- Closes the back of a sealed (IP67) robot hull, 289.5 wide, and squares its frame.
- Datum: centre of the plate, seen from behind; x right, y up, in mm.
- Frame: 20 mm bars with middles at x ±130 and y ±75. M5 threads at (±90, ±75), (±110, ±75), (±130, ±35), (±130, ±55) and (±25, ±75).
- 4 mm pins stand 11 mm out of the bars at (±130, ±75) and 4.5 mm at (±100, ±75). The spacing within a pair may be 0.5 out. The upper bars must end up level.
- Carries an M8 towing eye at (0, 32), pulled straight back with 500 N.
- Also a 22 mm main switch at (−50, 32), and M16 fittings at (60, −12), (−25, −12) and (−70, −12), each sealing on the outer face.
- One per robot, twelve robots a year.

Two jobs set this plate: the towing pull and the pins. It is 4.76 mm 6061, laser-cut to 289.5 × 178 mm.

The eye sits 43 mm below the upper screws and 107 mm above the lower ones. The pull bends the plate with 500 × 43 × 107 / 150 = 15 N m, about 50 MPa in a 100 mm strip that loses 20 mm to the holes. The screws at x ±25 take that pull close to the eye.

Eight tight round holes would jam on pins that are 0.5 mm out. So one pin of each pair enters a round hole of 4.07 mm, and the other a slot with 1 mm of travel that points at its partner. The upper corner pins both get round holes, which sets the upper bars level. Holes and slots are milled in one set-up, since laser edges are too coarse for this fit, with a 0.4 mm lead-in on the inner face.

The model, in CadQuery:

```python
"""Rear plate. With the main switch, sockets, vent and towing eye"""

import cadquery as cq

PLATE = 4.76
CLEAR = {2: 2.4, 2.5: 2.9, 3: 3.4, 4: 4.5, 5: 5.5, 6: 6.6}
BAR, BAR_X, BAR_Z = 20, 130, 75  # square bar, and the middles of the four rails from the hull's middle
INNER_W = 2 * BAR_X + BAR
HULL_W, END_H = INNER_W + 2 * PLATE, 178
CROSS_MID_X = 25
CORNER_PITCH = 20
CORNER_HOLES = [(-k * CORNER_PITCH, 0) for k in (1, 2)] + [(0, -k * CORNER_PITCH) for k in (1, 2)]
CORNERS = [
    cq.Location((x * BAR_X, y * BAR_Z, 0), (0, 0, 90 * k))
    for k, (x, y) in enumerate([(1, 1), (-1, 1), (-1, -1), (1, -1)])
]
DOWEL_SLIP = 4.07
DOWEL_TRAVEL, DOWEL_LEAD = 1, 0.4  # of a pin along its slot; lead-in on the end plates' inner face
CROSS_DOWEL_X = BAR_X - 1.5 * CORNER_PITCH
REAR_MID_HOLES = [(x, y) for x in (-CROSS_MID_X, CROSS_MID_X) for y in (-BAR_Z, BAR_Z)]
SWITCH_HOLE = 22.3
SOCKET_HOLE = 16.3
EYE_HOLE = 8.3
MAIN_AT, EYE_AT, TETHER_AT, CHARGE_AT, VENT_AT = (-50, 32), (0, 32), (60, -12), (-25, -12), (-70, -12)  # seen from behind


def moved(place, points):
    return [(place * cq.Location((x, y, 0))).toTuple()[0][:2] for x, y in points]


def holes(plate, diameter, points):
    """Round holes through the plate"""
    return plate.pushPoints(points).circle(diameter / 2).cutBlind(PLATE)


END_HOLES = [p for corner in CORNERS for p in moved(corner, CORNER_HOLES)]
DOWEL_ROUNDS = [(-BAR_X, BAR_Z), (-CROSS_DOWEL_X, BAR_Z), (-CROSS_DOWEL_X, -BAR_Z), (BAR_X, BAR_Z)]
DOWEL_SLOTS = {0: [(CROSS_DOWEL_X, BAR_Z), (CROSS_DOWEL_X, -BAR_Z)], 90: [(BAR_X, -BAR_Z), (-BAR_X, -BAR_Z)]}


def end_outline():
    return cq.Workplane("XY").rect(HULL_W, END_H).extrude(PLATE).edges("|Z").fillet(2)


def dowel_holes(plate):
    """The dowels set the upper rails and cross bars level with each other, and square the hull. The slots take up the error of each pair's pitch"""
    plate = holes(plate, DOWEL_SLIP, DOWEL_ROUNDS)
    for angle, places in DOWEL_SLOTS.items():
        plate = plate.pushPoints(places).slot2D(DOWEL_TRAVEL + DOWEL_SLIP, DOWEL_SLIP, angle).cutBlind(PLATE)
    # the rims of the openings, inside the plate's outline
    x, y = BAR_X + BAR / 2, BAR_Z + BAR / 2
    rims = cq.selectors.BoxSelector((-x, -y, -1), (x, y, 1))
    return plate.faces("<Z").edges(rims).chamfer(DOWEL_LEAD)


plate = dowel_holes(end_outline())
plate = holes(plate, CLEAR[5], END_HOLES + REAR_MID_HOLES)
plate = holes(plate, SWITCH_HOLE, [MAIN_AT])
plate = holes(plate, SOCKET_HOLE, [TETHER_AT, CHARGE_AT, VENT_AT])
plate = holes(plate, EYE_HOLE, [EYE_AT])

result = plate
```
